A combat robot walks on feet that cranks carry round. Twelve are needed a year.

Datum: the centre of the round eccentric that carries the foot; sizes are for an upright foot.
- Eccentric: acetal, 29 mm diameter. Discs of 33 mm on both sides of the foot stand 4.2 mm apart and keep it upright.
- Knee pin: 3.03 mm shank, pressed in 23 mm above the datum.
- A rubber tread, 2 mm thick, is bonded to the lower edge. Its surface passes 47 mm below the datum, on a 116 mm radius for 16 degrees each way.
- Beyond that, the toes must rise at least 25 mm to climb obstacles.
- Stay within 55 mm fore and aft, tread included, as another foot follows.
- Worst load: 190 N anywhere on the tread, when a foot is caught.
- Low mass, as it swings at up to 500 rpm.

The 4.2 mm gap calls for a 4 mm plate, with 0.1 mm of play on each side. I rout it from 7075 and bore the eye to 29.15 mm. The eye is 35 mm across, so the guiding discs overlap it all round.

To save mass, a 3.5 mm rim follows the tread and four 3.5 mm spokes carry it. The rim's longest span runs from a lower spoke to the toe's spoke, 41 mm away. With 190 N in the middle, and the rim taken as straight and simply supported, the stress is 190 x 41 / 4 / 8.2 = 238 MPa. That is less than half the yield strength of 7075-T6.

The toes curl up on a 26 mm radius, 28 mm with the tread, and end 31 mm above its lowest point. They reach 52 mm fore and aft. A tapered neck joins the eye to the knee, whose 3 mm hole is reamed for the press fit.

CAD program (CadQuery, mm):

```python
"""Foot."""

import math
import cadquery as cq


def polar(radius, angle, start=(0, 0)):
    return start[0] + radius * math.cos(math.radians(angle)), start[1] + radius * math.sin(math.radians(angle))


def heading(a, b):
    return math.degrees(math.atan2(b[1] - a[1], b[0] - a[0]))


CORNER = 1.6  # inside corners of routed plates, for a 3 mm cutter
CRANKS = ((228, 56), (340, 56))
THROW = 9
KNEE = 23
FOOT_T, SOLE_T, SOLE_R, TOE_R, TOE_ANGLE, RIM, SPOKE_W, FOOT_BOSS_R = 4, 2, 116, 28, 16, 3.5, 3.5, 17.5
FOOT_DROP = CRANKS[0][1] - THROW
ECCENTRIC_D = 29
ECCENTRIC_PLAY = 0.15
KNEE_R = 4.5
KNEE_SHANK = 3

SOLE_CENTRE = (SOLE_R - FOOT_DROP, 0)
TOES = [polar(SOLE_R - TOE_R, 180 + hand * TOE_ANGLE, SOLE_CENTRE) for hand in (-1, 1)]


def sole_section(inset):
    """What lies at least this distance inside the sole's tread. The eccentric's centre is the origin, the knee on +x."""
    joints = [polar(SOLE_R - inset, 180 + hand * TOE_ANGLE, SOLE_CENTRE) for hand in (-1, 1)]
    middles = [polar(TOE_R - inset, 180 + hand * 50, toe) for hand, toe in zip((-1, 1), TOES)]
    tips = [polar(TOE_R - inset, 180 + hand * 90, toe) for hand, toe in zip((-1, 1), TOES)]
    return (
        cq.Workplane("XY")
        .moveTo(*tips[0])
        .threePointArc(middles[0], joints[0])
        .threePointArc((inset - FOOT_DROP, 0), joints[1])
        .threePointArc(middles[1], tips[1])
        .close()
        .val()
    )


web = cq.Sketch().face(sole_section(SOLE_T)).face(sole_section(SOLE_T + RIM), mode="s")
rim_top = (TOES[0][0], TOES[0][1] + TOE_R - SOLE_T)
for hand in (-1, 1):
    toe = (rim_top[0], hand * (rim_top[1] - RIM / 2))
    for end in (toe, (SOLE_T + RIM + 0.5 - FOOT_DROP, hand * 17)):
        web = (
            web.push([(end[0] / 2, end[1] / 2)])
            .slot(math.hypot(*end), SPOKE_W, angle=heading((0, 0), end))
            .reset()
        )
web = (
    web.circle(FOOT_BOSS_R)
    .polygon(
        [
            (0, -FOOT_BOSS_R + 2),
            (KNEE, 1 - KNEE_R),
            (KNEE, KNEE_R - 1),
            (0, FOOT_BOSS_R - 2),
            (0, -FOOT_BOSS_R + 2),
        ]
    )
    .push([(KNEE, 0)])
    .circle(KNEE_R)
    .reset()
    .clean()
)


def is_inside_corner(edge):
    """Corners at the boss, knee, spokes and toe tips, but not the smooth joints of the outline."""
    c = edge.Center()
    return c.x < KNEE + KNEE_R - 0.5 and (abs(c.y) < 20 or 45 < abs(c.y) < 48)


result = (
    cq.Workplane("XY")
    .placeSketch(web)
    .extrude(FOOT_T)
    .edges("|Z")
    .filter(is_inside_corner)
    .fillet(CORNER)
    .faces(">Z")
    .workplane(origin=(0, 0, 0))
    .hole(ECCENTRIC_D + ECCENTRIC_PLAY)
    .faces(">Z")
    .workplane(origin=(KNEE, 0, 0))
    .hole(KNEE_SHANK)
)
```
